Design the moving jaw of a desk phone holder. It presses the phone forward and must stay parallel to it. Datum: the holder's axis on the shell's flat top; x right, y rear, z up, mm.

- Track in the shell: 21.3 wide, floor z−5.6, y−19.5 to 24.8, greased.
- Cap floor over it: z0.9 to 2.9. Its window is 21.5 wide, y−0.8 to 14.2, and 38.6 wide as far as y6.7. The window's ends are the stops.
- Two springs, 4.5 across, at x±6.4, z−3.15; shut, they are 31 long. Their rear ends rest on fixed lugs, 2.4 wide, at y14.2. Together they give 12 N shut and 24 N open.
- Phones 7 to 12 thick, front face at y−7; opposite shoulders 12 high.
- A bonded rubber pad, 1.5 thick, touches the phone.
- The phone's edge, coming from above, should push the jaw open.
- 60,000 yearly.

A hinge would lie flat on one thickness only, so the jaw stands on a slider, 21 mm wide and 34.9 mm long. With 0.25 mm of play in height it can tilt by only 0.4 degrees.

The middle of the pad's upright face, where the phone bears, is 11.3 mm above the springs. Fully open, that puts 24 × 11.3 / 34.9 = 8 N on the slider's ends. With a phone in place it would jam only at friction above 1.5, far from greased plastic.

A 7 mm deep neck passes the window and gives 8 mm of travel. The head is 38 mm wide and arches up to z18.8, well above the shoulders. From z13.5 its face flares back by 40 degrees, so the edge of a phone up to about 11 mm thick meets a ramp. For a thicker one, the jaw must first be pushed back by hand.

Phone edges strike that ramp, hence PC-ABS, which is tougher than ABS. The moulding is cored from below: channels for the springs, slits for the lugs, and hollows in the head that lean with the pad and keep the wall even. A slide forms the pad's recess.

The part in FreeCAD (millimetres):

```python
"""Jaw. Heights are from the desk: the shell's flat top, z0 in the brief, is at 76.5 here."""

import math
import FreeCAD as App
import Part
from FreeCAD import Vector

WALL = 2.0  # usual moulded wall
RIB = 1.4
DRAFT = 0.7  # degrees, on ribs and bosses
DOME_R = 39.6
DECK = 79.4
SLOT_FRONT = -7.3
SLOT_DRAFT = 1.0
CAP_ROUND = 0.6
PHONE_MIN = 6.0
PAD_T, PAD_PROUD = 1.5, 0.3
PAD_RAMP = 12
JAW_RAMP = 87.8
SHOULDER_FACE = SLOT_FRONT + PAD_PROUD
JAW_FACE = SHOULDER_FACE + PHONE_MIN
JAW_ARCH = [(0, 95.3), (3.8, 94.8), (8.3, 93), (12.8, 90.1), (16, 87.7), (20, 84.6)]  # x, height
JAW_LOW, JAW_RIM, JAW_GROOVE = 80.0, 1.4, (1.2, 0.6)  # the groove under the rim: height, depth
JAW_W, JAW_FRONT, JAW_BACK, JAW_WALL = 38.0, JAW_FACE + 0.2, JAW_FACE + 7.2, 1.6
JAW_KNEE, JAW_FLARE, KNEE_ROUND, PAD_SUNK = 90.0, 40, 2.5, 0.15  # above the knee the face leans back, and a phone rides on the hard rim
SLIDER_W, SLIDER_NOSE, SLIDER_TAIL, SLIDER_LOW, SLIDER_PLAY = 21.0, -18.5, 16.4, 71.0, 0.15  # the jaw's foot, which runs between the shell's track and the deck
SLIDER_TOP = DECK - WALL - SLIDER_PLAY
SPRING_D = 4.5
SPRING_L = 31.0
SPRING_X, SPRING_Z, SPRING_FRONT, SPRING_PLAY = 6.4, 73.35, SLIDER_NOSE + 1.7, 0.2
SPRING_LUG, SPRING_TAKE_UP = 2.4, 0.5  # a lug in the track lifts each spring this far off the end of its channel


def cos(degrees):
    return math.cos(math.radians(degrees))


def tan(degrees):
    return math.tan(math.radians(degrees))


def beside(points, inset):
    """The points of a smooth curve that runs inset to the left of the one through these."""
    curve = Part.BSplineCurve()
    curve.interpolate([Vector(u, v, 0) for u, v in points])
    edge = curve.toShape()
    ways = [edge.tangentAt(knot) for knot in curve.getKnots()]  # there is a knot at each point
    return [(u - inset * t.y, v + inset * t.x) for (u, v), t in zip(points, ways)]


def block(x0, x1, y0, y1, z0, z1):
    return Part.makeBox(abs(x1 - x0), abs(y1 - y0), abs(z1 - z0), Vector(min(x0, x1), min(y0, y1), min(z0, z1)))


def rib(x0, x1, y0, y1, root, tip, draft=DRAFT):
    """A drafted rib with this rectangle at its root."""
    a, b, height = abs(x1 - x0) / 2, abs(y1 - y0) / 2, abs(tip - root)
    lose = height * tan(draft)
    # a wedge tapers along its own y, so it is turned to stand up or hang down
    body = Part.makeWedge(-a, 0, -b, lose - b, lose - a, a, height, b, b - lose, a - lose)
    turn = App.Rotation(Vector(1, 0, 0), 90 if tip > root else -90)
    body.Placement = App.Placement(Vector((x0 + x1) / 2, (y0 + y1) / 2, root), turn)
    return body


def across(corners, knee):
    """A prism from left to right through these (y, height) corners; the corner named as knee is rounded."""
    points = [Vector(-JAW_W, y, z) for y, z in corners]
    prism = Part.Face(Part.makePolygon(points + points[:1])).extrude(Vector(2 * JAW_W, 0, 0))
    middle = Vector(0, knee[0], knee[1])
    edge = min(prism.Edges, key=lambda e: e.CenterOfMass.distanceToPoint(middle))
    return prism.makeFillet(KNEE_ROUND, [edge])


def jaw_arch(inset=0.0):
    """The jaw's arched outline, as a prism from front to rear."""
    points = beside(JAW_ARCH[:0:-1] + [(-x, z) for x, z in JAW_ARCH], inset)
    half, low, radius = JAW_W / 2 - inset, JAW_LOW + inset, 1
    curve = Part.BSplineCurve()
    curve.interpolate([Vector(x, -DOME_R, z) for x, z in points])
    edge = curve.toShape()
    first, last = curve.FirstParameter, curve.LastParameter

    feet, trims, sides = [], [], []
    for side, outer in ((1, first), (-1, last)):
        foot = Vector(side * half, -DOME_R, low)
        inward = Vector(-side, 0, -tan(SLOT_DRAFT))
        inward.normalize()
        # close in on the round that touches both the arch and the drafted side
        inner = (first + last) / 2
        for _ in range(50):
            u = (outer + inner) / 2
            t = edge.tangentAt(u)
            outward = Vector(t.z, 0, -t.x)
            centre = edge.valueAt(u) - outward * radius
            if (centre - foot).dot(inward) < radius:
                outer = u
            else:
                inner = u
        middle = outward - inward
        middle.normalize()
        shoulder = centre - inward * radius
        feet.append(foot)
        trims.append(u)
        sides.append([Part.LineSegment(foot, shoulder).toShape(),
                      Part.Arc(shoulder, centre + middle * radius, edge.valueAt(u)).toShape()])

    right, left = sides
    outline = Part.Wire(right + [curve.toShape(*trims)] + left[::-1] + [Part.LineSegment(feet[1], feet[0]).toShape()])
    prism = Part.Face(outline).extrude(Vector(0, 2 * DOME_R, 0))
    if inset:
        corners = [e for e in prism.Edges if e.CenterOfMass.z < low + 0.01 and abs(e.CenterOfMass.x) > 1]
        prism = prism.makeFillet(radius, corners)
    return prism


def flare(z):
    """Where the rim's ramp lies at this height."""
    return JAW_FRONT + (JAW_KNEE - JAW_LOW) * tan(DRAFT) + (z - JAW_KNEE) * tan(JAW_FLARE)


def behind_pad(depth):
    """All that lies more than this behind the jaw pad's face, which is upright, slopes back, and then follows the flare just under the rim."""
    top, y = JAW_ARCH[0][1] + 1, JAW_FACE + depth
    sunk, ramp = PAD_SUNK + depth / cos(JAW_FLARE), JAW_RAMP - depth * tan(PAD_RAMP / 2)
    rise = (y - sunk - flare(ramp)) / (tan(JAW_FLARE) - tan(PAD_RAMP))
    knee = (y + rise * tan(PAD_RAMP), ramp + rise)
    return across([(y, SLIDER_LOW), (SLIDER_TAIL, SLIDER_LOW), (SLIDER_TAIL, top), (flare(top) + sunk, top), knee, (y, ramp)], knee)


def jaw_recesses():
    """The pad's recess and the groove under the rim, drawn from the front."""
    recess = jaw_arch(JAW_RIM).cut(behind_pad(PAD_T)).cut(block(-JAW_W, JAW_W, SLIDER_TAIL - 1, DOME_R, DECK, 100))
    return [recess,
            block(-SLIDER_W / 2 - 1, SLIDER_W / 2 + 1, -DOME_R, JAW_FRONT + JAW_GROOVE[1], JAW_LOW - JAW_GROOVE[0], JAW_LOW)]


def jaw_cores():
    """What is cored from below: the springs' channels with their slits, the pocket between them, and the hollows of the head, whose tops lean back with the pad to keep its wall even."""
    half, roof = SPRING_D / 2 + SPRING_PLAY, SPRING_Z + SPRING_D / 2 + SPRING_PLAY
    end, inner = SPRING_FRONT + SPRING_L + SPRING_TAKE_UP, SPRING_X - half - 1.2
    lanes = [(-inner, inner), *[(x - half, x + half) for x in (-SPRING_X, SPRING_X)]]
    pockets = [rib(*lane, SPRING_FRONT - 0.03, end, SLIDER_LOW, roof) for lane in lanes]
    slits = [rib(x - SPRING_LUG / 2 - 0.3, x + SPRING_LUG / 2 + 0.3, end - 1, SLIDER_TAIL + 1, SLIDER_LOW, roof) for x in (-SPRING_X, SPRING_X)]
    front, back, top = JAW_FACE + PAD_T + RIB, JAW_BACK - JAW_WALL, JAW_KNEE + 0.5
    blades = [rib(*lane, front, back, SLIDER_LOW, top) for lane in lanes]
    under_arch = jaw_arch().translated(Vector(0, 0, -WALL))
    blades += [rib(side * (SLIDER_W / 2 + 0.3), side * (JAW_W / 2 - JAW_WALL), front, back, JAW_LOW, top).common(under_arch) for side in (-1, 1)]
    behind = behind_pad(PAD_T + RIB)
    return pockets + slits + [blade.common(behind) for blade in blades]


def make_jaw():
    top, knee = JAW_ARCH[0][1] + 1, (flare(JAW_KNEE), JAW_KNEE)
    side_view = across([(JAW_FRONT, JAW_LOW), (JAW_BACK, JAW_LOW), (JAW_BACK - (top - JAW_LOW) * tan(DRAFT), top), (flare(top), top), knee], knee)
    jaw = jaw_arch().common(side_view).removeSplitter()
    rear = max(jaw.Faces, key=lambda f: f.CenterOfMass.y)
    jaw = jaw.makeFillet(CAP_ROUND, [e for e in rear.Edges if e.CenterOfMass.z > JAW_LOW + 1])
    jaw = jaw.fuse(block(-SLIDER_W / 2, SLIDER_W / 2, JAW_FRONT, JAW_BACK, SLIDER_TOP, JAW_LOW))  # neck
    jaw = jaw.fuse(rib(-SLIDER_W / 2, SLIDER_W / 2, SLIDER_NOSE, SLIDER_TAIL, SLIDER_TOP, SLIDER_LOW))  # slider, greased
    jaw = jaw.removeSplitter()
    return jaw.cut(jaw_recesses() + jaw_cores()).removeSplitter()


result = make_jaw()
Part.show(result)
```
